A classroom robot carries its electronics on a top plate, held by M3 studs at x ±33.4, y ±40.5 mm from the plate's centre (x across, y rearward). On it are taped a 68.6 x 53.3 mm controller, centred near (20, -4), and a 43 mm square motor driver at (-36.5, -6). A 45 mm wide ultrasonic module stands at the front edge, so the plate should reach about 70 mm forward. Leads up to 2 mm thick come up from below at several places around the driver. An upright circuit board underneath ends in a tongue 6 x 1.6 mm at (6, 33.3), which rises 2.1 mm above the plate's underside and needs holding. Plugging in leads presses on the controller with 30 N. The plate must insulate, stay within 150 mm across, and is made 1,000 times a year.

Bare solder joints sit just above this plate, so it is acrylic, 2.5 mm thick and laser-cut. At 138 mm round it carries both boards and reaches 69 mm forward for the ultrasonic module.

Seventeen slots, 3.2 mm wide, let a 2 mm lead come up close to its terminal. The side slots stop 21.5 mm from the centre line, which leaves a solid band 43 mm wide between them.

For the 30 N push, take a beam on the 81 mm pillar span: 30 x 81/4 = 608 N mm. Across a pair of side slots 62 mm of plate is left. The controller sits to one side, so I count only half of it: 608/(31 x 2.5²/6), about 19 MPa. Acrylic breaks at around 70.

The tongue's slot is 6.3 x 1.9 mm, and the tongue ends 0.4 mm below the top face. Pillar holes are 3.3 mm. Two short oval holes and three round ones are spare.

The model, in CadQuery:

```python
"""Upper deck."""

import cadquery as cq

M3_HOLE = 3.3
DECK_R, DECK_T = 69, 2.5
PILLAR_X = 33.4
PILLAR_Y = 40.5
TAB_PLAY = 0.3
SLOT_W = 3.2
MIDDLE_SLOT_L, MIDDLE_SLOTS_Y = 44.6, (60.8, 54.8, 39, -46, -61)
SIDE_SLOT_X, SIDE_SLOTS_Y = (21.5, 59.5), (24.3, 14.2, 3, -9, -20.3)
FRONT_SLOT_Y, FRONT_SLOTS_X = -33.2, ((30.8, 53.6), (-54.6, -19.7))
UPPER_HOLES = [(20.9, -33.9), (25.7, -32), (-26.2, -26)]
OVAL_AT, OVAL_L = (37, 54), 5.6
PCB_T = 1.6
HOLDER = (61, 77, 20)
HOLDER_Y = -8.5
POWER_Y = HOLDER_Y + HOLDER[1] / 2 + 2.5
HEAD_X = -6
TONGUE = (6, 2.3)


def mirrored(points):
    return sorted({(s * x, y) for x, y in points for s in (1, -1)})


PILLARS = mirrored([(PILLAR_X, PILLAR_Y), (PILLAR_X, -PILLAR_Y)])
TONGUE_SLOT, TONGUE_Y = (TONGUE[0] + TAB_PLAY, PCB_T + TAB_PLAY), POWER_Y + PCB_T / 2

slots = [(-MIDDLE_SLOT_L / 2, MIDDLE_SLOT_L / 2, y) for y in MIDDLE_SLOTS_Y] + [(*ends, FRONT_SLOT_Y) for ends in FRONT_SLOTS_X]
slots += [(s * SIDE_SLOT_X[0], s * SIDE_SLOT_X[1], y) for y in SIDE_SLOTS_Y for s in (1, -1)]

deck = cq.Workplane("XY").circle(DECK_R)
for start, end, y in slots:
    deck = deck.pushPoints([((start + end) / 2, y)]).slot2D(abs(end - start), SLOT_W)
deck = (
    deck.pushPoints(mirrored([OVAL_AT]))
    .slot2D(OVAL_L, M3_HOLE)
    .pushPoints([(-HEAD_X, TONGUE_Y)])  # for the tongue of the upright board underneath
    .rect(*TONGUE_SLOT)
    .pushPoints(PILLARS + UPPER_HOLES)
    .circle(M3_HOLE / 2)
    .extrude(DECK_T)
)

result = deck
```
